Suspension link of a 97 kg outdoor robot. Two, one above the other, guide each wheel, and one part number serves both places.

- Datum: inner pivot axis at x = 0, middle of the pins' length at z = 0.
- Inner pivot: two frame walls 94 mm apart, with a 12 mm sleeve between them. Plain bushes 12 x 14 x 10 mm with 1 mm flanges, pressed in from both ends.
- Outer pivot at x = 110: wheel carrier, 45.5 mm wide with its bushes.
- Damper foot at x = 77: eye 45.5 mm wide. In the upper place the damper, 40 mm across, passes through the link at x = 46 to 87.
- Outer pins: shoulder screws, 10 mm shoulder 60 mm long, M8 thread 13 mm long.
- Worst loads at the outer pivot: 750 N along the pin in braking, 900 N along the link in skidding. Damper: 470 N.
- Rain and grit. 800 a year.

A damper that passes through the link asks for a fork. Its gap is 46 mm wide and starts at x = 36, which clears carrier, damper eye and damper body. The inner end is 91.5 mm wide, so with both bush flanges 0.5 mm of play is left between the walls.

Each leg is 14 mm wide: leg plus gap equals the screw's 60 mm shoulder, and the far leg takes the 13 mm thread. That saves nuts. Braking bends the legs sideways. At the fork's root, 375 N x 74 mm on a section 19 mm thick and 14 mm wide gives 45 MPa, low for 6061-T6.

I mill it from plate, to a thickness of 19 mm. The outline and the fork with its 7 mm corners come out of one set-up, and all cross holes lie parallel. A casting would need a tool and still the same boring. The ends are rounded to 8 mm across the thickness, so that a swinging corner reaches 10 mm from its pivot and not 13.5.

The part in OpenSCAD (millimetres):

```openscad
// Arm. x runs outward from the inner pivot, z along the pins. The fork's far leg takes the screws' threads.

$fn = 96;
eps = 0.01;

ARM_L = 110;
ARM_T = 19.05;
ARM_W = 91.5;
ARM_END_R = 8;
FORK_W = 74;
FORK_GAP = 46;
FORK_ROOT = 36;
FORK_R = 7;
ARM_TAPER = [12, 32];
PIN_D = 10;
SLEEVE_D = 12;
ARM_BUSH = [SLEEVE_D, 14, 20];
DAMPER_AT = 77;
// the ends run past the plan, which trims them
ARM_HALF = [
    [-ARM_T / 2 - eps, ARM_W / 2],
    [ARM_TAPER[0], ARM_W / 2],
    [ARM_TAPER[1], FORK_W / 2],
    [ARM_L + ARM_T / 2 + eps, FORK_W / 2]
];

module rounded_rectangle(size, r) {
    translate([r, r])
        offset(r = r)
            square([size[0] - 2 * r, size[1] - 2 * r]);
}

module arm_outline() {
    difference() {
        // rounds only the inner corners, where the taper meets the fork
        offset(r = -FORK_R) offset(delta = FORK_R)
            polygon(concat(
                ARM_HALF,
                [for (i = [len(ARM_HALF) - 1 : -1 : 0]) [ARM_HALF[i][0], -ARM_HALF[i][1]]]
            ));
        translate([FORK_ROOT, -FORK_GAP / 2])
            rounded_rectangle([ARM_L, FORK_GAP], FORK_R);
    }
}

module arm_plan() {
    translate([-ARM_T / 2, -ARM_T / 2])
        rounded_rectangle([ARM_L + ARM_T, ARM_T], ARM_END_R);
}

module bush_hole() {
    r = ARM_BUSH[1] / 2;
    sink = 0.4;
    cylinder(r = r, h = ARM_W + 2 * eps, center = true);
    translate([0, 0, ARM_W / 2 - sink])
        cylinder(r1 = r, r2 = r + sink + eps, h = sink + eps);
}

module screw_hole() {
    cylinder(r = 4, h = FORK_W + 2 * eps, center = true);
    cylinder(d = PIN_D, h = FORK_W / 2 + eps);
}

module arm() {
    difference() {
        intersection() {
            rotate([90, 0, 0])
                linear_extrude(height = ARM_T + 2 * eps, center = true)
                    arm_outline();
            linear_extrude(height = ARM_W + 2 * eps, center = true)
                arm_plan();
        }
        bush_hole();
        for (x = [DAMPER_AT, ARM_L])
            translate([x, 0, 0])
                screw_hole();
    }
}

arm();
```
